- Hand knob that locks the tilt and the hanger of a stage light, often worked in the dark or with gloves.
- It turns an M6 thread in a fixed nut. The thickest stack, from the knob's face to the far side of the nut, is 13.6 mm.
- It bears on a flat steel face or washer round a 6.6 mm hole or slot.
- Clamp needed: 500 N by hand, without tools.
- In one place a screw head, 10 mm across and 6 mm high, stands 21 mm from the knob's axis. The knob must turn freely over it.
- Room outward from the bearing face: 27 mm.
- Air up to 40 °C, on a housing at up to 70 °C.
- Four per light, so 8,000 a year.

For 500 N the M6 thread itself needs about 0.1 × 6 × 500 = 300 N mm. The knob's plastic face rubs on steel at a mean radius of 5 mm, which at a friction of 0.3 adds 0.3 × 5 × 500 = 750 N mm. Wings 36 mm across bring these 1,050 N mm down to 29 N at each tip, which fingers can give.

The wings would hit the neighbouring screw head, so they start 9 mm up, on a 14 mm hub that passes beside it.

I mould the knob in PA6-GF30 over a standard M6 × 25 hexagon bolt. The hexagon keys it against turning, and nearly 3 mm of plastic covers the head. The bolt's seat is 11 mm inside the knob, which leaves 14 mm of thread for the 13.6 mm stack.

The wings are 10 mm wide. A 6 mm deep core from below leaves walls of about 2.5 mm there, which limits sink marks. The sides have 1.5 degrees of draft, and the mould parts under the wings. The top is slightly domed with a 1 mm edge radius, for the hand. Overall height is just under 18 mm.

The part in FreeCAD (millimetres):

```python
"""Knob."""

import math

import FreeCAD as App
import Part
from FreeCAD import Vector

HUB_D, HUB_H, WING_L, WING_W, KNOB_H, DRAFT = 14, 9, 36, 10, 18, 1.5
DOME_R, CORE, CORE_PITCH, CORE_DEEP = 144, (6.5, 5), 25, 6  # domed top; cores in the wings
BOLT_L = 25
BOLT_SEAT = 11


def make_knob_bolt():
    r = 10 / math.cos(math.pi / 6) / 2
    points = [
        Vector(r * math.cos(i * math.pi / 3), r * math.sin(i * math.pi / 3), 0)
        for i in range(6)
    ]
    head = Part.Face(Part.makePolygon(points + points[:1])).extrude(Vector(0, 0, 4))
    return head.fuse(Part.makeCylinder(6 / 2, BOLT_L, Vector(0, 0, -BOLT_L)))


def line(a, b, z):
    return Part.LineSegment(Vector(*a, z), Vector(*b, z)).toShape()


def arc(a, b, c, z):
    return Part.Arc(Vector(*a, z), Vector(*b, z), Vector(*c, z)).toShape()


def make_plan(z):
    inset = (z - HUB_H) * math.tan(math.radians(DRAFT))
    boss_r, blend_r = HUB_D / 2 + 1 - inset, 4 + inset
    side = WING_W / 2 - inset
    end = WING_L / 2 - WING_W / 2
    # the blends touch the wings at (blend_x, side) and the boss at (boss_x, boss_y)
    blend_x = math.sqrt((boss_r + blend_r) ** 2 - (side + blend_r) ** 2)
    boss_x = blend_x * boss_r / (boss_r + blend_r)
    boss_y = (side + blend_r) * boss_r / (boss_r + blend_r)
    # halfway round each blend
    half = math.atan2(blend_x, side + blend_r) / 2
    mid_x = blend_x - blend_r * math.sin(half)
    mid_y = side + blend_r - blend_r * math.cos(half)
    return Part.Wire([
        line((-end, -side), (-blend_x, -side), z),
        arc((-blend_x, -side), (-mid_x, -mid_y), (-boss_x, -boss_y), z),
        arc((-boss_x, -boss_y), (0, -boss_r), (boss_x, -boss_y), z),
        arc((boss_x, -boss_y), (mid_x, -mid_y), (blend_x, -side), z),
        line((blend_x, -side), (end, -side), z),
        arc((end, -side), (end + side, 0), (end, side), z),
        line((end, side), (blend_x, side), z),
        arc((blend_x, side), (mid_x, mid_y), (boss_x, boss_y), z),
        arc((boss_x, boss_y), (0, boss_r), (-boss_x, boss_y), z),
        arc((-boss_x, boss_y), (-mid_x, mid_y), (-blend_x, side), z),
        line((-blend_x, side), (-end, side), z),
        arc((-end, side), (-end - side, 0), (-end, -side), z),
    ])


def make_slot(x, z):
    r = CORE[1] / 2 - (z - HUB_H) * math.tan(math.radians(DRAFT))
    half = (CORE[0] - CORE[1]) / 2
    return Part.Wire([
        line((x - half, -r), (x + half, -r), z),
        arc((x + half, -r), (x + half + r, 0), (x + half, r), z),
        line((x + half, r), (x - half, r), z),
        arc((x - half, r), (x - half - r, 0), (x - half, -r), z),
    ])


bolt = make_knob_bolt()
dome = (
    Part.makeCylinder(DOME_R, 2 * HUB_D, Vector(0, 0, -HUB_D))
    .rotated(Vector(0, 0, 0), Vector(1, 0, 0), 90)
    .translated(Vector(0, 0, KNOB_H - 0.1 - DOME_R))
)
cores = [
    Part.makeLoft([make_slot(x, HUB_H), make_slot(x, HUB_H + CORE_DEEP)], True, True)
    for x in (-CORE_PITCH / 2, CORE_PITCH / 2)
]
hub = Part.makeCone(HUB_D / 2 - 0.2, HUB_D / 2, HUB_H)

knob = Part.makeLoft([make_plan(HUB_H), make_plan(KNOB_H)], True, True).common(dome)
top = max(knob.Faces, key=lambda face: face.CenterOfMass.z)
knob = knob.makeFillet(1, top.Edges)
knob = knob.cut(cores).fuse(hub).cut(bolt.translated(Vector(0, 0, BOLT_SEAT)))

result = knob
Part.show(result)
```
